- Lies across a spray gun washer's tank between the guns and the solvent below. It catches dropped parts and lets solvent run back.
- Datum: centre of the tank, at the level of the ledge it stands on.
- Ledge: flat from 214 to 238 mm either side in x, and from 172 to 184 mm either side in y. The walls are at ±242 (x) and ±187 (y). Solvent that lands on the ledge must drain inward.
- Gun supports, up to 26 mm wide, come up at x = ±120, y = 76. Nozzles spray flat fans up from 22 mm below the ledge at x = ±120, y = -76.
- Spray arms fill the corners, wherever |x| + |y| exceeds 304 mm. The plate is lifted out past them for cleaning.
- Carries 20 N; must take an M5 earth screw.
- Wet with solvent all day. 1,000 a year.

Solvent and daily handling call for stainless, and a flat sheet is easy to wipe. I use 1.5 mm 304, laser cut, 464 x 358 mm. It leaves a slot of 8 mm or more to the walls, and solvent runs off round the edge.

Cutting 116 mm off each corner makes it eight-sided and lets it pass the spray arms with about 6 mm to spare. The corners are rounded to 10 mm for the hands that lift it.

A foot 106 mm long is bent down at each end, and one 40 mm long at the middle of each edge at y = ±179. The feet hold the sheet 8 mm off the ledge, so solvent drains inward underneath. With 20 N in the middle the plate sags about 1 mm, which harms nothing. The end feet alone reach only 53 mm either side of the middle, so 20 N set more than about 95 mm out would tip the 1.6 kg plate and drop its edge 8 mm to the ledge. With all four feet the worst place is a corner at x = ±116, y = ±179, 49 mm outside the line from one foot to the next. There 20 N tips with 980 N mm, while the plate's own 16 N, 164 mm inside that line, holds it down with 2600 N mm. The side feet have their outer faces at y = ±179, on the flat of the ledge. A notch 2 mm wide and 4 mm deep at each end of their bends keeps the sheet from tearing there.

Four 32 mm holes clear the two supports and the two upward sprays; a fifth is in the centre. The sprays start 30 mm under the sheet, so their holes pass a fan of up to about 50°; the fan's angle is still to be measured, and a wider one needs wider holes. A 5.5 mm hole takes the earth screw, since a loose metal sheet in a plastic tank could hold a charge. Edges are brushed.

CAD program (CadQuery, mm):

```python
"""Divider plate. Stands on the tank's ledge by four feet; solvent runs off round its edge.

z = 0 is the sheet's underside, 8 mm above the ledge.
"""

import math
import cadquery as cq

SHEET = 1.5
BEND_R = 1.5
SCREW_HOLE = 5.5
TUBE = 16
BLOCK_L = 42
RING_T = 1
SEAT_L = 5
TUBE_Y, MIDDLE_RUN = BLOCK_L / 2 + RING_T + SEAT_L + TUBE / 2, 79
DIAGONAL = cq.Vector(1, 1, 0).normalized()
PORT_RUNS = (58, 85, 110, 58)  # along each length of an arm
PLATE, PLATE_CUT, PLATE_HOLE, PLATE_EARTH, PLATE_FOOT = (464, 358), 116, 32, (185, 55), 8
FOOT_HALF = PLATE[1] / 2 - PLATE_CUT - 10
SIDE_FOOT_HALF, NOTCH = 20, 2  # feet at the y edges, with a relief notch at each end of the bend
SUPPORT_XY = cq.Vector(MIDDLE_RUN, TUBE_Y, 0) + DIAGONAL * PORT_RUNS[0]

ZONE = BEND_R + SHEET


def plate_foot(end, half):
    """One bent foot, its outer face at x = end, with the strip that joins it to the plate."""
    return (
        cq.Workplane("XZ")
        .moveTo(end - 10, 0)
        .lineTo(end - ZONE, 0)
        .tangentArcPoint((BEND_R, -BEND_R))
        .lineTo(end - SHEET, -PLATE_FOOT)
        .lineTo(end, -PLATE_FOOT)
        .lineTo(end, SHEET - ZONE)
        .tangentArcPoint((-ZONE, ZONE))
        .lineTo(end - 10, SHEET)
        .close()
        .extrude(half, both=True)
    )


plate = (
    cq.Workplane("XY")
    .box(PLATE[0] - 2 * ZONE - 2, PLATE[1], SHEET, centered=(True, True, False))
    .edges("|Z")
    .chamfer(PLATE_CUT - ZONE - 1)
    .edges("|Z")
    .fillet(10)
    .faces(">Z")
    .workplane(origin=(0, 0, 0))
    .rarray(2 * SUPPORT_XY.x, 2 * SUPPORT_XY.y, 2, 2)
    .hole(PLATE_HOLE)
    .pushPoints([(0, 0)])
    .hole(PLATE_HOLE)
    .pushPoints([PLATE_EARTH])
    .hole(SCREW_HOLE)
)

# Each side foot fills its cut but for a notch at either end
notches = (
    cq.Workplane("XY")
    .rarray(1, PLATE[1], 1, 2)
    .box(2 * (SIDE_FOOT_HALF + NOTCH), 2 * (ZONE + 1), 4 * SHEET)
)

foot = plate_foot(PLATE[0] / 2, FOOT_HALF)
side_foot = plate_foot(PLATE[1] / 2, SIDE_FOOT_HALF).rotate((0, 0, 0), (0, 0, 1), 90)
result = (
    plate.cut(notches)
    .union(foot)
    .union(foot.mirror("YZ"))
    .union(side_foot)
    .union(side_foot.mirror("XZ"))
)
```
